We need the member that closes the rear end of a generator skid. It ties the two rails together, forms the end wall of the fuel bund and holds down the fuel tank's lid.

Datum: the level of the rails' undersides, at the skid's middle, on the wall face toward the tank. The rails' webs stand 1,310 mm apart. A 1.5 mm steel tray lies with its underside on the datum level, and its end must be seal-welded to your wall face. The tank stops 8 mm short of that face. Its lid comes over the top with its underside 156 mm up, and takes four M10 bolts with nuts, at 180 and 540 mm either side of the middle, 30 mm behind the face.

You have 90 mm behind the face and 20 mm below the datum. The bund may fill with diesel to the brim; outside there is rain and road dirt. 150 a year.

This part is a wall, a tie and a shelf at once, so I fold a channel from 4 mm S235 plate, laser-cut with its holes. It welds straight to the rails and the tray. A stock channel 160 mm high would do too, but it weighs more than twice as much.

The web is 1,310 mm long, to fill the space between the rails. Both flanges are 50 mm deep and point away from the tank, so the bund side stays smooth and the nuts can be reached from behind. The top flange lies at 156 mm and has four 11 mm holes, 30 mm back, which leaves 20 mm to its edge.

The lower bend needs care. With a 4 mm inside radius it takes up 8 mm of height. I therefore let the channel reach 8 mm below the datum. The tray's end then meets flat web instead of a curve, and the seal weld has a square corner to fill.

The part in CadQuery (millimetres):

```python
"""Cross channel. Its lower bend lies under the spill tray, whose end butts against the flat of its web.

Built lying on its wall face, with the origin at the datum: x runs across the skid, y up, z away from the tank.
"""

import cadquery as cq

WIDTH = 1500
HALF = WIDTH / 2
BEND_R = 4
RAIL_W = 95
WEB_X = HALF - RAIL_W
CROSS_T = 4
CROSS_W = 50
CROSS_H = 156
TANK_PLAY = 8
LID_BOLT = 38
LID_BOLTS_X = (-540, -180, 180, 540)


def trough(y0, y1, z0, radius):
    """A bar along the whole channel, with its two edges toward the tank rounded."""
    return (
        cq.Workplane("XY", origin=(-WEB_X, y0, z0))
        .box(2 * WEB_X, y1 - y0, CROSS_W, centered=False)
        .faces("<Z")
        .edges("|X")
        .fillet(radius)
    )


channel = trough(-BEND_R - CROSS_T, CROSS_H, 0, BEND_R + CROSS_T).cut(
    trough(-BEND_R, CROSS_H - CROSS_T, CROSS_T, BEND_R)
)

lid_holes = (
    cq.Workplane("XZ", origin=(0, CROSS_H, LID_BOLT - TANK_PLAY))
    .pushPoints([(x, 0) for x in LID_BOLTS_X])
    .circle(11 / 2)
    .extrude(7, both=True)
)

result = channel.cut(lid_holes)
```
